Part: a holder for one antenna at the back of a camera pod, left side. 300 a year. x is outward from the pod wall's outer face, y rearward, z up.

The antenna has a 3.5 mm stem and a small U.FL plug on its lead. It should point rearward and up at about 22° and be replaceable. A propeller disc of 76.2 mm radius turns round x 80, y 84; keep the stem at least 4 mm away from it, seen from above. When the drone lies on its back, about 1 N presses on the antenna's head, 80 mm out.

The pod wall is 2 mm thick and ends at y 26. It offers one M2 screw at (y 22, z 69), a level top edge at z 73.5 and, lower down, a bent tab that ends at y 20 from z 60 to 64. The screw must stay tight for years, in sun and next to warm electronics.

One screw can't stop a lever 80 mm long from turning the holder. So a key lies over the wall's top edge and a leg stands behind the bent tab, each with 0.1 mm of play. The screw passes a brass limiter set in the 2.4 mm plate, because plastic under a screw head creeps and lets it go loose.

The socket is 13 mm long and closed all round. Its bore is 3.8 mm wide; over the innermost 6 mm its height shrinks to 2.9 mm. The plug goes through, and the stem wedges fast wherever the printed size lets it stop.

The bore starts 2.4 mm inside the wall's outer face and leans 0.7° inward, which keeps the stem 5 mm from the propeller disc. ASA stands sun and warmth. It is printed on its outer face, so the layers run along the horn and the antenna's load doesn't peel them.

The part in build123d (millimetres):

```python
"""Left horn. Here x is rearward, y up and z outward; z = 0 is the outer face of the pod wall, called the cheek below. Its socket is closed all round an antenna's stem."""

from build123d import *

REAR_TAB = (10.6, 20)
CHEEK_TOP = 73.5
POD_SCREWS = [(-22, 79), (22, 69)]
HORN_T, HORN_TOP = 2.4, 79.7
HORN_RIDGE = [(43.5, HORN_TOP), (28, HORN_TOP), (1.5, 77.5)]
HORN_PLAY = 0.1  # its key stops on the cheek's top edge and its leg on the cheek's bent tab, so that it can't turn
HORN_SIDE = [(1.5, 76.2), (15, 71), (15.5, 66.2), (REAR_TAB[1] + HORN_PLAY, 66.2), (REAR_TAB[1] + HORN_PLAY, 60), (24.3, 60), (27, 66), (42, 72), (45.5, 72.7), *HORN_RIDGE]
HORN_KEY = [(9, 0), (9, -0.6), (27, -1.8), (40, 0)]
SOCKET_AT, SOCKET_SPLAY, SOCKET_RISE, SOCKET_L = (32.3, 72.5, -3.6), 12, 20, 13
SOCKET_SECTION = [(4.3, -3), (4.3, 0.9), (3.5, 1.9), (-1.8, 4.2), (-3.4, 3), (-9, 3), (-9, -4), (3.3, -4)]  # inward, up
BORE_AT, BORE_RISE, BORE_TOE, BORE_D, BORE_MOUTH = (32, 71.2, -2.4), 22, 0.7, 3.8, 4.2
BORE_LOW, BORE_TAPER = 2.9, 6  # its inner end loses height along the layers: the U.FL plug passes, and the stem wedges fast however the bore prints
LIMITER_D, LIMITER_HEAD = 3.6, (5, 0.6)  # a brass sleeve takes the screw's load past the plastic to the cheek


def outline(corners, radius=0):
    """A closed outline through the corners, each rounded by its own radius or by the common one."""
    with BuildSketch() as shape:
        Polygon(*[c[:2] for c in corners], align=None)
        for c in corners:
            if r := c[2] if len(c) > 2 else radius:
                fillet(shape.vertices().sort_by_distance((*c[:2], 0))[0], r)
    return shape.sketch


hand = 1

socket = Plane(Location(SOCKET_AT, (0, -SOCKET_SPLAY, SOCKET_RISE)) * Rot(Y=90))
bore = Plane(Location(BORE_AT, BORE_RISE) * Rot(Y=90 + BORE_TOE))  # x inward, z along the stem
with BuildPart() as horn:
    extrude(socket * outline(SOCKET_SECTION), SOCKET_L, dir=socket.z_dir)
    extrude(Plane.XZ.offset(-HORN_TOP) * outline(HORN_KEY), HORN_TOP - CHEEK_TOP - HORN_PLAY)
    extrude(Pos(Z=HORN_T) * outline([(1.5, 50), (60, 50), (60, HORN_TOP), *HORN_RIDGE[1:]]), -20, mode=Mode.INTERSECT)
    extrude(outline(HORN_SIDE), HORN_T)
    with BuildSketch(bore):
        Ellipse(BORE_D / 2, BORE_LOW / 2)
    with BuildSketch(bore.offset(BORE_TAPER)):
        Circle(BORE_D / 2)
    loft(ruled=True, mode=Mode.SUBTRACT)
    with BuildSketch(bore.offset(BORE_TAPER)):
        Circle(BORE_D / 2)
    extrude(amount=SOCKET_L, mode=Mode.SUBTRACT)
    with Locations(bore.location * Pos(Z=SOCKET_L + 0.5)):
        Cone(BORE_D / 2, BORE_MOUTH / 2, 2, mode=Mode.SUBTRACT)
    with Locations((*POD_SCREWS[1], HORN_T)):
        CounterBoreHole(LIMITER_D / 2, LIMITER_HEAD[0] / 2, LIMITER_HEAD[1])
    if hand < 0:
        mirror(about=Plane.XY, mode=Mode.REPLACE)

result = horn.part
```
